This is the main structural floor of a six-rotor parcel drone. Positions are from its centre, in mm; angles are from +x.

- Arm blocks: pairs of M3 screws 29 apart, square to each arm, at radii 60 and 112, on arms at 30, 90, 150, 210, 270 and 330 degrees.
- Each arm pulls its outer block up with 229 N and pushes its inner one down with 194 N.
- The parachute's three bridle legs are looped through the inner blocks at 30, 150 and 270 degrees, and pull them up as it opens. The drone weighs 11 kg with its parcel.
- Four posts, M3, at (±44, ±106), carry about 140 N together at full throttle.
- Power board: M3 at (±22.5, ±22.5). Battery sockets: M3 at (-91, ±26) and (-102, ±26).
- Six speed controllers, 42 x 22, centred at radius 84 between the arms, need cooling and tying down.
- The arms drip water at radius 86.
- Grommets: one for a 40 hole in the centre, three for 10 holes at radius 100, at 76, 256 and 284 degrees.
- The body skin supports the rim on a flat ring, radius 121 to 128.
- 12 a year.

Nearly everything here is a hole pattern in one plane, so a flat laser-cut disc does it with no tooling. The hardest load in powered flight is an arm's couple: 229 N on two screws, about 115 N each, pulling on thin sheet. I take 7075-T6 for its strength and keep the sheet at 1.21 mm. The parachute may pull harder: if it opens at more than 6.4 g, each of its three blocks takes over 229 N. I have no figure for that pull yet; it must be had from the canopy's maker, and the deck checked for it, before the sheet is cut. Aluminium also spreads the heat of the speed controllers, which lie flat on it.

The disc is 254 mm across. That gives a 6 mm wide bonding land on the skin's ring and stops 1 mm short of the ring's outer edge.

Under each arm, between its two blocks, a 20 mm hole lets air in and lets the arm's drips fall through. Two slots of 14 x 7 mm beside each controller bring air to its flanks, and a pair of 4.2 mm holes takes its cable tie. Screw holes are 3.2 mm. The disc is anodised black against the wet.

CAD program (CadQuery, mm):

```python
"""Lower deck."""

import math
import cadquery as cq

ARMS = (30, 90, 150, 210, 270, 330)
BAYS = (0, 60, 120, 180, 240, 300)  # between the arms
MOTOR_R = 400
LEAD_X = 9
DRAIN_RADII = (86, MOTOR_R - LEAD_X)
SHEET_T = 1.21
DECK_T = SHEET_T  # the deck also cools the speed controllers
LOWER_DECK_R, DECK_EYE = 127, 40
M3_CLEAR = 3.2
CLAMP_PITCH = 29
ROOT_RADII = (60, 112)
FRAME_Y = 110  # inner faces of the two carrier frames, which lie against the posts
POST_X = 44
POST_W = 7.938
POST_Y = FRAME_Y - POST_W / 2


def polar(r, angle):
    return (r * math.cos(math.radians(angle)), r * math.sin(math.radians(angle)))


def swing(centre, r, angle):
    return (centre[0] + polar(r, angle)[0], centre[1] + polar(r, angle)[1])


POWER_BOARD_PITCH = 45
POWER_BOARD_HOLES = [(i * POWER_BOARD_PITCH / 2, k * POWER_BOARD_PITCH / 2) for i in (-1, 1) for k in (-1, 1)]
ESC_R = 84
ESC_W = 22
AIR_SLOT, AIR_SLOT_AT = (14, 7), (77, 20)  # on both sides of each speed controller
TIE_T = 1
HARNESS_HOLES, HARNESS_R, HARNESS_HOLE_D = (76, 256, 284), 100, 10
SOCKET_X, SOCKET_Y, SOCKET_TAPS = -100, 26, (-9, 2)  # XT90 battery sockets, under the deck


def turned(points, angle, r=0):
    """Points given as (outward, across) from a place at radius r, in the deck's coordinates."""
    return [swing(polar(r + u, angle), v, angle + 90) for u, v in points]


def corners(length, width):
    return [(i * length / 2, k * width / 2) for i in (-1, 1) for k in (-1, 1)]


CLAMP_HOLES = [p for a in ARMS for r in ROOT_RADII for p in turned([(0, -CLAMP_PITCH / 2), (0, CLAMP_PITCH / 2)], a, r)]
POSTS = corners(2 * POST_X, 2 * POST_Y)
SOCKET_HOLES = [(SOCKET_X - x, s * SOCKET_Y) for s in (1, -1) for x in SOCKET_TAPS]
TIE_Y = ESC_W / 2 + TIE_T / 2
TIE_HOLES = [p for a in BAYS for p in turned([(0, -TIE_Y), (0, TIE_Y)], a, ESC_R)]

deck = (
    cq.Workplane("XY")
    .circle(LOWER_DECK_R)
    .circle(DECK_EYE / 2)  # battery leads
    .pushPoints([polar(DRAIN_RADII[0], a) for a in ARMS])
    .circle(10)  # air inlets under the tubes
    .pushPoints(TIE_HOLES)
    .circle(2.1)  # cable ties
    .pushPoints([polar(HARNESS_R, a) for a in HARNESS_HOLES])
    .circle(HARNESS_HOLE_D / 2)
    .pushPoints(CLAMP_HOLES + POSTS + POWER_BOARD_HOLES + SOCKET_HOLES)
    .circle(M3_CLEAR / 2)
    .extrude(DECK_T)
)

# air to the speed controllers
air_slots = (
    cq.Workplane("XY")
    .pushPoints([(AIR_SLOT_AT[0], -AIR_SLOT_AT[1]), AIR_SLOT_AT])
    .slot2D(*AIR_SLOT)
    .extrude(DECK_T)
)
for angle in BAYS:
    deck = deck.cut(air_slots.rotate((0, 0, 0), (0, 0, 1), angle))

result = deck
```
